The control side of a transfer cart needs a removable guard in front of a wheel station and the operator's control panel.

Lengths run from the guard's front seam, heights from the floor.

- It fills the side up to the next seam at 1,730 mm, with a 2 mm gap at each seam. The edge beam above starts at 568 mm.
- Screw lines for M6 lie at 13, 295, 520, 1,060 and 1,717 mm. All offer places at 110 and 540 mm; the first and last also at 322 mm.
- The control panel is 436 × 246 mm, centred at 1,350 mm and 428 mm high. It must come out through the guard without the guard's removal.
- A wheel and a traction motor stand behind the guard. They need at least 200 cm² of air opening, centred at 630 mm and 310 mm high. As they steer, the motor's brake swings to about 20 mm from the guard.
- Feet must be kept out: 100 mm of floor gap at most.
- Indoor use, with knocks from boots and pallets; 20 a year.

I use one flat sheet of 4 mm S235, laser cut and painted. All the openings come in the same cut, so the vent's many holes add about 10 m of cutting but no further step. The sheet is 1,728 mm long and reaches from 85 to 566 mm above the floor.

The window is 450 × 256 mm, which leaves the panel 7 mm at each end and 5 mm above and below as it is drawn out. Because the panel sits high, only a 10 mm strip remains above the window. That strip is weak, on the cart as well as off it, as no screw holds it between 1,060 and 1,717 mm: about 110 N at its middle bends it for good, and a pallet knocks harder than that. Before the sheet is painted, a flat bar of 25 × 6 mm, 500 mm long, must be welded on edge behind the strip, above the panel's way out. Even if its ends are only propped, the bar takes about 1,300 N at its middle, and the edge stays in one piece. The model below still lacks the flat bar.

The vent is a field of 416 round holes of 8 mm, 26 along by 16 high at a pitch of 12 mm. It opens 209 cm² and leaves at least 4 mm of sheet between the holes.

The holes are this small because the motor's brake swings past about 20 mm behind them with force enough to crush a hand. A pierced wheel would mark where the wheel stands and open about 247 cm², but its hub hole of 64 mm would let a hand in. Holes of 8 mm stop a finger: ISO 13857 asks for 5 mm of distance behind a round hole of that size.

Twelve holes of 6.6 mm hold the sheet. Those at 520 mm lie above and below the vent and steady the sheet there.

The part in build123d (millimetres):

```python
"""Panel skirt.

x runs along the cart from its middle, so the guard's front seam lies at x = -2220.
y is the height above the floor, and the outer face lies at z = 4.
"""

from build123d import *

LENGTH = 7000
HEIGHT = 700
SKIRT_T = 4
END_Y = LENGTH / 2 - SKIRT_T
SKIRT_TOP, SKIRT_LOW, SKIRT_RELIEF, SKIRT_END = 566, 85, 170, 250
SKIRT_EDGE = ((-LENGTH / 2, SKIRT_END), (-2410, SKIRT_LOW), (-405, SKIRT_LOW), (-265, SKIRT_RELIEF),
              (1370, SKIRT_RELIEF), (1520, SKIRT_LOW), (2650, SKIRT_LOW), (LENGTH / 2, SKIRT_END))
FRONT_SEAM = -2220
REAR_SEAM = 2080
SEAM_GAP = 2
DOOR_SEAM, MIDDLE_SEAM = -490, 810  # this guard ends at the first; the next sheet lies between them
VENT_Y, VENT_Z = (-1590, 2370), 310
VENT_HOLE, VENT_PITCH, VENT_GRID = 8, 12, (26, 16)  # the holes stop a finger short of the motor's brake
PANEL_WINDOW = (-870, 428, 450, 256)  # middle, width and height
STOP_Y, STOP_Z = 3375, 390
POCKET_ROOM = 60
POCKET_SCREWS = 84
POCKET_WALL = 5  # the stop buttons' pockets fall on other skirts, not on this one
ANGLE = 40
GAUGE = 25
TOP_SCREW = 540
SEAM_ANGLE = 60
SEAM_GAUGES = (19, 45)
POSTS = {  # width, the screws' distances from the heel, and their heights
    "End post": (ANGLE, (GAUGE,), (276, TOP_SCREW)),
    "Short post": (ANGLE, (GAUGE,), (210, TOP_SCREW)),
    "Ramp post": (ANGLE, (GAUGE,), (148, TOP_SCREW)),
    "Long post": (ANGLE, (GAUGE,), (110, TOP_SCREW)),
    "Corner post": (ANGLE, (GAUGE,), (276, TOP_SCREW)),
    "End seam post": (SEAM_ANGLE, SEAM_GAUGES, (276, TOP_SCREW)),
    "Side seam post": (SEAM_ANGLE, SEAM_GAUGES, (110, 322, TOP_SCREW)),
    "Door post": (SEAM_ANGLE, SEAM_GAUGES, (110, 322, TOP_SCREW)),
    "Short seam post": (SEAM_ANGLE, SEAM_GAUGES, (210, 360, TOP_SCREW)),
}
SIDE_POSTS = ((-3080, "Short post"), (-2650, "Ramp post"), (FRONT_SEAM, "Side seam post"),
              (260, "Short post"), (MIDDLE_SEAM, "Short seam post"), (1200, "Short post"), (1640, "Long post"),
              (REAR_SEAM, "Side seam post"), (2630, "Long post"), (3080, "Short post"))
STRAP_POSTS = {-1: -1965, 1: -1925}
STRAP_REACH = 210
STRAP_Y = {-1: STRAP_POSTS[-1] + GAUGE, 1: STRAP_POSTS[1] + ANGLE - GAUGE}
OWN_POSTS = {-1: ((-480, "Long post"), (-1295, "Long post"), (-110, "Short post"), (STRAP_POSTS[-1], "Long post")),  # the cart's other side
             1: ((-1160, "Long post"), (DOOR_SEAM, "Door post"), (STRAP_POSTS[1], "Long post"))}  # panel side
CLEARANCE = {3: 3.2, 4: 4.5, 5: 5.5, 6: 6.6, 8: 9, 10: 11, 12: 13.5, 16: 17.5}  # ISO 273
CUT = Mode.SUBTRACT


def corners(w, h, at=(0, 0)):
    return [(at[0] + a * w / 2, at[1] + b * h / 2) for a in (-1, 1) for b in (-1, 1)]


def boss(d, z0, z1, at=((0, 0),), mode=Mode.ADD):
    """Upright cylinders in the part that is being built."""
    with Locations(*[(x, y, (z0 + z1) / 2) for x, y in at]):
        Cylinder(d / 2, abs(z1 - z0), mode=mode)


def holes(d, z0, z1, at=((0, 0),)):
    boss(d, z0, z1, at, CUT)


def raised(sketch, z0, z1, mode=Mode.ADD):
    extrude(Pos(0, 0, z0) * sketch, z1 - z0, dir=(0, 0, 1), mode=mode)


def rounded(w, h, r, at=(0, 0)):
    with BuildSketch(mode=Mode.PRIVATE) as sketch:
        with Locations(at):
            RectangleRounded(w, h, r)
    return sketch.sketch


def vent_holes(middle):
    """Where the holes of the vent at this middle lie."""
    along, high = VENT_GRID
    return [(middle + (a - (along - 1) / 2) * VENT_PITCH, VENT_Z + (b - (high - 1) / 2) * VENT_PITCH)
            for a in range(along) for b in range(high)]


def window(x, y, w, h):
    raised(rounded(w, h, 5, (x, y)), 0, SKIRT_T, CUT)


def post_screws(posts):
    """Where the screws of these posts lie along the skirt."""
    points = []
    for at, name in posts:
        _, gauges, heights = POSTS[name]
        points += [(at + g - sum(gauges) / len(gauges), z) for g in gauges for z in heights]
    return points


def side_screws(side):
    straps = [(STRAP_Y[side] + STRAP_REACH, z) for z in POSTS["Long post"][2]]
    return post_screws([*SIDE_POSTS, *OWN_POSTS[side], *[(s * (END_Y - GAUGE), "Corner post") for s in (-1, 1)]]) + straps


y0 = FRONT_SEAM + SEAM_GAP / 2
y1 = DOOR_SEAM - SEAM_GAP / 2
opening = PANEL_WINDOW
side = 1

with BuildPart() as skirt:
    with BuildSketch():
        Polygon(*SKIRT_EDGE, (LENGTH / 2, SKIRT_TOP), (-LENGTH / 2, SKIRT_TOP), align=None)
        with Locations((y0, 0)):
            Rectangle(y1 - y0, HEIGHT, align=Align.MIN, mode=Mode.INTERSECT)
    extrude(amount=SKIRT_T)
    for y in VENT_Y:
        if y0 < y < y1:
            holes(VENT_HOLE, 0, SKIRT_T, vent_holes(y))
    for y in (-STOP_Y, STOP_Y):
        if y0 < y < y1:
            size = POCKET_ROOM + 2 * POCKET_WALL + 1
            window(y, STOP_Z, size, size)
            holes(4, 0, SKIRT_T, corners(POCKET_SCREWS, POCKET_SCREWS, (y, STOP_Z)))
    if opening:
        window(*opening)
    holes(CLEARANCE[6], 0, SKIRT_T, [p for p in side_screws(side) if y0 < p[0] < y1])

result = skirt.part
```
